- Turns a hand lever's 45° swing into the push that opens a hydraulic return valve.
- Datum: the crossing of stem axis and tappet axis; heights count up the stem.
- Block: 10 mm bore with its floor at -5 mm, widened to 12 mm from 13 mm to the top face at 25 mm.
- Tappet: 7 mm across, level, at height 0. It needs 1.4 mm of travel and pushes back with 315 N.
- Stop screw: from the side opposite the tappet, at 19.5 mm. Its 2.5 mm point ends 4 mm from the axis.
- Return oil must stay in; O-ring 7.5 × 1.5 mm.
- A coil spring with a 12.4 mm bore stands round the stem, above the block.
- Lever hub: from 43.5 to 54.5 mm, with an 8 mm hole that has flats 6.5 mm apart. An M6 dome nut and spring washer hold it. The flats lie square to the lever's length.
- Lever's heading, seen from above: when shut, 121° clockwise from the way the tappet is pushed (+x in the program). It opens anticlockwise.
- Torque: about 1 N·m. Make 3,000 a year.

The cam is an eccentric pin at the stem's foot, 5 mm across and 2.2 mm off centre. In 45° it moves the tappet by 2.2 × (cos 35° - cos 80°) = 1.4 mm. Its far side reaches 2.2 + 2.5 = 4.7 mm from the axis, so it still slides down the 10 mm bore.

The pin hangs free from its upper end, 4.5 mm above the tappet's axis. It sees 315 × 4.5 / 12.3 = 115 N/mm² in bending, which tempered 42CrMo4 takes easily. I turn the stem from bar and induction-harden the cam, because the tappet slides on it under load.

A slot in the 12 mm collar takes the stop screw's point. It ends the turn at both sides and also keeps the stem from coming out. The O-ring's groove lies below it.

On top, two flats carry the lever. They are 10.5 mm long in an 11 mm hub, so the nut clamps the hub and not the stem's own step.

The part in OpenSCAD (millimetres):

```openscad
// Valve stem. Its eccentric pin drives the tappet, which pushes the ball off its seat; a slot for the stop screw holds it in and ends its turn.

$fn = 96;
eps = 0.01;

GROOVE_R = 0.6;
BLOCK_H = 50;
STEM_D = 10;

// an eccentric pin
STEM_FOOT = -3.5;
CAM_TOP = 4.5;
STEM_CAM_R = 2.5;
STEM_THROW = 2.2;
STEM_CAM_ANGLE = 215;
STEM_CAM = STEM_THROW * [cos(STEM_CAM_ANGLE), sin(STEM_CAM_ANGLE)];

STEM_GROOVE = [7.6, 7, 2];  // diameter, start, width
STEM_STOP_Z = 19.5;
VALVE_TURN = 45;

// the stem's collar, and the stop screw's point in it
STEM_COLLAR_D = 12;
STEM_COLLAR_Z = 14;
DOG = [2.5, 2];
STOP_SLOT_W = 3;

LEVER_Z = 49;
LEVER_HUB_H = 11;
LEVER_ANGLE = -121;

// double flat that carries the lever
TENON_D = 8;
TENON_W = 6.5;

THREAD_RELIEF = 1.6;
STEM_R = STEM_D / 2 - 0.02;
STEM_COLLAR_R = STEM_COLLAR_D / 2 - 0.03;
TENON_Z = LEVER_Z - LEVER_HUB_H / 2;
STUD_Z = LEVER_Z + LEVER_HUB_H / 2 - 0.5;

// half sections (r, z)
STEM_CAM_PROFILE = [
    [STEM_CAM_R - 0.3 - eps, STEM_FOOT - eps],
    [STEM_CAM_R, STEM_FOOT + 0.3],
    for (a = [180 : -7.5 : 90])
        [STEM_CAM_R + GROOVE_R + GROOVE_R * cos(a), CAM_TOP - GROOVE_R + GROOVE_R * sin(a)]
];
STEM_PROFILE = [
    [STEM_R, STEM_FOOT],
    [STEM_R, STEM_COLLAR_Z],
    [STEM_COLLAR_R, STEM_COLLAR_Z],
    [STEM_COLLAR_R, BLOCK_H / 2],
    [STEM_D / 2, BLOCK_H / 2],
    [STEM_D / 2, TENON_Z],
    [TENON_D / 2 - 0.03, TENON_Z],
    [TENON_D / 2 - 0.03, STUD_Z],
    [3, STUD_Z],
    [3, STUD_Z + 7.3],
    [2.3, STUD_Z + 8]
];

STOP_SLOT_L = round(20 * STEM_COLLAR_R * sin(VALVE_TURN / 2 + asin(DOG[0] / 2 / STEM_COLLAR_R))) / 10;
STOP_SLOT_FLOOR = STEM_COLLAR_D / 2 - DOG[1] - 1;

// The half section between a turned profile and the axis, or a plain bore.
function to_axis(profile, bore_d = 0) = [
    [bore_d / 2, profile[0][1]],
    each profile,
    [bore_d / 2, profile[len(profile) - 1][1]]
];

// The half section of a groove in a shaft.
module groove(d, start, width) {
    translate([d / 2, start])
        square([6, width]);
}

// The groove at the end of a thread of that diameter.
module relief(d, start) {
    groove(d - 1.4, start, THREAD_RELIEF);
}

module slot(length, width) {
    hull()
        for (side = [-1, 1])
            translate([side * (length - width) / 2, 0])
                circle(d = width);
}

difference() {
    rotate_extrude()
        difference() {
            polygon(to_axis(STEM_PROFILE));
            groove(STEM_GROOVE[0], STEM_GROOVE[1], STEM_GROOVE[2]);
            relief(6, STUD_Z);
        }

    // all around the eccentric pin
    translate(STEM_CAM)
        rotate_extrude()
            polygon(to_axis(STEM_CAM_PROFILE, 2 * STEM_D));

    // stop screw's slot
    rotate([0, 0, 180 - VALVE_TURN / 2])
        translate([STOP_SLOT_FLOOR, 0, STEM_STOP_Z])
            rotate([90, 0, 90])
                linear_extrude(STEM_D)
                    slot(STOP_SLOT_L, STOP_SLOT_W);

    // lever's flats
    for (turn = [0, 180])
        rotate([0, 0, LEVER_ANGLE + turn])
            translate([TENON_W / 2 - 0.03, -STEM_D / 2, TENON_Z])
                cube([4, STEM_D, LEVER_HUB_H]);
}
```
